- Levels the chuck of a probe card tester. One piece lies on each of four load cells and fills the gap to the chuck's steel base.
- The cells stand on a square, 140 mm apart.
- Cell: a ring with a flat top, 44 mm outside and 10.5 mm inside. An M10 screw passes through it from the chuck's base and clamps the stack with 15 kN.
- Gap: 3 mm nominal. Fitters measure it on each machine and correct it by hand until the chuck runs parallel to the stage.
- Goal: 20 µm over 300 mm, from all causes together.
- Probing adds up to 10 kN on one cell, and the reading must not suffer from uneven seating.
- Indoor air, 20 to 23 °C.
- 80 a year.

Correcting the measured gap with a ground ring avoids holding tight heights on every part of the stack. Between cells 140 mm apart, the whole 20 µm over 300 mm would be a difference of 20 × 140 / 300 = 9 µm. Each ring must be ground closer than that, which is normal for a surface grinder.

The ring repeats the cell's face, 44 mm outside and 10.5 mm inside, so the cell is loaded over all of its top. That gives 1,430 mm². Preload and probing together press with (15,000 + 10,000) / 1,430 = 17 MPa, far below what C45 bears without hardening. The 10 kN alone shortens 3 mm of steel by about 0.1 µm.

It is turned and parted off from bar, then ground on both sides so that the faces are parallel. At 3 mm it is thick enough to handle on the grinder and to lose some tenths. It stays uncoated, as a coating would alter the fitted thickness.

The part in build123d (millimetres):

```python
"""Cell shim."""

from functools import cache
from build123d import *

UP = (0, 0, 1)
CUT = Mode.SUBTRACT
CELL_D = 44
CELL_SHIM_T = 3


def bosses(points, way, d, length, mode=Mode.ADD):
    add([Solid.make_cylinder(d / 2, length, Plane(origin=p, z_dir=way)) for p in points], mode=mode)


def turned(*steps, way=UP, at=(0, 0, 0), mode=Mode.ADD):
    """Round steps (diameter, from, to) along one axis."""
    for d, start, end in steps:
        bosses([Vector(at) + Vector(way) * start], way, d, end - start, mode)


def bored(*steps, way=UP, at=(0, 0, 0)):
    turned(*steps, way=way, at=at, mode=CUT)


def sleeve(outside, inside, start, end):
    turned((outside, start, end))
    bored((inside, start, end))


@cache
def make_cell_shim():
    """Ground at assembly until the chuck's top runs parallel to the stage's travel."""
    with BuildPart() as p:
        sleeve(CELL_D, 10.5, 0, CELL_SHIM_T)
    return p.part


result = make_cell_shim()
```
